An infrared lamp beside a sensitive receiver must send its light only out of its own port, and this part shields it. The lamp is 3 mm across and 5.2 long, without a flange; from its back, two 0.5 mm legs 2.54 apart run straight back and turn down with their axes 1.6 mm behind it, after this part is fitted. The port is a 4.4 mm hole whose outer face lies 6.9 mm ahead of the lamp's back on the axis, and leans back 13° toward the top. There are four to a toy, 400,000 a year, used indoors and fitted by hand.

Light can leak at the sides, at the back and at the gap before the port, so the part is a cup that closes all three.

Carbon-black silicone is opaque and stretches. The 2.9 mm bore therefore grips the 3 mm lamp without glue, and the 0.7 mm floor closes round the legs, which pass through two 0.5 mm holes. The floor ends well before the legs turn down.

The cup is 6.9 mm deep, 1.7 more than the lamp, so its mouth reaches the port's face on the axis. The mouth is square and the face leans, so the mouth stands 2.1 × tan 13° = 0.5 mm proud at the top and as much short at the bottom, where only the steepest light can graze the port's edge. Outside it is 4.2 mm, which slips into the 4.4 mm port and leaves a wall of 0.65. The mouth is chamfered for the lamp, and the back edge is bevelled. It is pressed in a simple two-part mould, with pins on the core for the leg holes.

CAD program (FreeCAD, mm):

```python
"""Emitter sleeve. An opaque cup that lets an emitter's light out only through its port. Origin: the middle of its floor; the mouth is +Z."""

import FreeCAD as App
import Part
from FreeCAD import Vector

LEAD_IN = 0.3
EMITTER_LEG_PITCH = 2.54
EMITTER_LEG_D = 0.5
SLEEVE_D, SLEEVE_BORE, SLEEVE_L, SLEEVE_BACK = 4.2, 2.9, 6.9, 0.7  # shut behind the lamp, and out to the port's face

sleeve = Part.makeCone(SLEEVE_D / 2 - LEAD_IN, SLEEVE_D / 2, LEAD_IN, Vector(0, 0, -SLEEVE_BACK))
sleeve = sleeve.fuse(Part.makeCylinder(SLEEVE_D / 2, SLEEVE_L + SLEEVE_BACK - LEAD_IN, Vector(0, 0, LEAD_IN - SLEEVE_BACK)))

bore = Part.makeCylinder(SLEEVE_BORE / 2, SLEEVE_L - LEAD_IN)
mouth = Part.makeCone(SLEEVE_BORE / 2, SLEEVE_BORE / 2 + 0.1, LEAD_IN, Vector(0, 0, SLEEVE_L - LEAD_IN))
sleeve = sleeve.cut(bore).cut(mouth)

# The legs pass through the floor, which closes round them.
for y in (-EMITTER_LEG_PITCH / 2, EMITTER_LEG_PITCH / 2):
    sleeve = sleeve.cut(Part.makeCylinder(EMITTER_LEG_D / 2, SLEEVE_BACK, Vector(0, y, -SLEEVE_BACK)))

result = sleeve.removeSplitter()
Part.show(result)
```
